Someone lowers a 17 kg battery into a cart by two handles, without seeing its plug. Design the seat that guides it home. We make 200 carts a year.

Take the pack's middle as x 0, y 0 and the hull's steel floor as z 0, in mm. The pack is 330 long in x, 140 wide and 154 high, with 5 mm rounded edges. The opening above lets it stray 12 each way. The plug points up at y -45, its tip at z 39.5, on a rail 90 long in x and 20 wide. It tolerates 1 mm of error.

The pack's underside has a bay 104 wide, open toward -y. The bay's inner end, from y -28 to -16, is 46 high. A pack put in back to front must never touch the plug. Water may reach the floor, which has two 8.2 mm jig holes at x ±134, y 0.

I fold the tray from 3.04 mm S235, laser cut, and weld it to the floor. Six separate walls stand round the pack with 0.5 mm of play on each side, inside the plug's 1 mm. They are upright for 54 mm and then lean out 15 mm over the next 32. Since the pack can stray only 12 mm, it always lands inside the flares.

A slot 104 mm wide in the base leaves room for the plug and its rail. Behind the plug stands a key, 80 mm wide and 46 mm high. The right way round, it enters the high end of the pack's bay. Turned round, the pack's solid underside lands on the key, 6.5 mm above the plug's tip.

Five 30 mm holes in the base take plug welds, and two 8.2 mm holes pin the tray in place while it is welded. Paint protects the steel that it reaches, but it can't get between the base and the floor, where water creeps in. After welding and before painting, the base's edges and the rims of its holes must be closed with a paintable seam sealant.

CAD program (FreeCAD, mm):

```python
"""Battery tray. Six flared walls centre the pack before it meets the plug. The key stands higher than the plug: a pack that is turned round stops on it."""

import math

import FreeCAD as App
import Part
from FreeCAD import Vector

T3 = 3.04
BEND_R = {T3: 3.5}
WELD_GAP = 0.1
HANDLE_X = 134
BATTERY_SIZE = (330, 140, 154)
BATTERY_PLAY = 0.5
TRAY_WALL, TRAY_FLARE, TRAY_END_W, TRAY_SIDE = 54, (15, 32), 120, (66, 156)  # upright; flared out and up; end walls; side walls from, to
TRAY_KEY_Y, TRAY_KEY_SIZE, PLUG_BAY_W = -24, (80, 46), 104

XZ = App.Rotation(Vector(1, 0, 0), 90)
YZ = App.Rotation(Vector(1, 1, 1), 120)


def outline(points, plane=App.Placement()):
    """A face through corners (u, v) or (u, v, size): a size rounds the corner."""
    corners = [Vector(*p[:2]) for p in points]
    bends = []
    for point, before, p, after in zip(points, corners[-1:] + corners[:-1], corners, corners[1:] + corners[:1]):
        if len(point) == 3:
            size = point[2]
            a, b = (before - p).normalize(), (after - p).normalize()
            half = a.getAngle(b) / 2
            middle = p + (a + b).normalize() * (size / math.sin(half) - size)
            bends.append([p + a * (size / math.tan(half)), middle, p + b * (size / math.tan(half))])
        else:
            bends.append([p])
    edges = []
    for bend, following in zip(bends, bends[1:] + bends[:1]):
        if len(bend) == 3:
            edges.append(Part.Arc(*bend).toShape())
        edges.append(Part.LineSegment(bend[-1], following[0]).toShape())
    face = Part.Face(Part.Wire(edges))
    face.Placement = plane
    return face


def both_sides(half):
    """The corners of an outline that is symmetric about u = 0."""
    return [*half, *((-p[0], *p[1:]) for p in reversed(half))]


def folded(line, t, plane):
    """The section of a bent sheet whose metal lies left of the line."""
    r, line = BEND_R[t], [Vector(*p) for p in line]
    lefts = [Vector(a.y - b.y, b.x - a.x).normalize() for a, b in zip(line, line[1:])]
    near, far = [], []
    for p, a, b in zip(line, lefts[:1] + lefts, lefts + lefts[-1:]):
        q, turn = p + (a + b) * (t / (1 + a.dot(b))), a.cross(b).z
        radii = [(), ()] if a is b else [(r + t,), (r,)] if turn > 0 else [(r,), (r + t,)]
        near.append((p.x, p.y, *radii[0]))
        far.append((q.x, q.y, *radii[1]))
    return outline(near + far[::-1], plane)


def pair(u, v=0):
    return [(-u, v), (u, v)]


x, y = (size / 2 + BATTERY_PLAY + T3 for size in BATTERY_SIZE[:2])
walls = lambda u: both_sides([(-u - TRAY_FLARE[0], TRAY_WALL + TRAY_FLARE[1]), (-u, TRAY_WALL), (-u, 0)])
root = TRAY_KEY_Y + 10

ends = folded(walls(x), T3, App.Placement(Vector(0, TRAY_END_W / 2, 0), XZ)).extrude(Vector(0, -TRAY_END_W, 0))
sides = []
for start in (TRAY_SIDE[0], -TRAY_SIDE[1]):
    section = folded(walls(y), T3, App.Placement(Vector(start, 0, 0), YZ))
    sides.append(section.extrude(Vector(TRAY_SIDE[1] - TRAY_SIDE[0], 0, 0)))
part = ends.multiFuse(sides).removeSplitter()

bay = outline(both_sides([(PLUG_BAY_W / 2, -y), (PLUG_BAY_W / 2, root, 3)]))
part = part.cut(bay.extrude(Vector(0, 0, T3)))

key = folded(
    [(TRAY_KEY_Y, TRAY_KEY_SIZE[1]), (TRAY_KEY_Y, 0), (root, 0)],
    T3,
    App.Placement(Vector(-TRAY_KEY_SIZE[0] / 2, 0, 0), YZ),
)
part = part.fuse(key.extrude(Vector(TRAY_KEY_SIZE[0], 0, 0))).removeSplitter()

holes = []
for u, v in (*pair(90, -30), *pair(90, 30), (0, 30)):  # plug welds
    holes.append(Part.makeCylinder(15, T3, Vector(u, v, 0)))
for u, v in pair(HANDLE_X):  # jig holes
    holes.append(Part.makeCylinder(4 + WELD_GAP, T3, Vector(u, v, 0)))

result = part.cut(holes).removeSplitter()
Part.show(result)
```
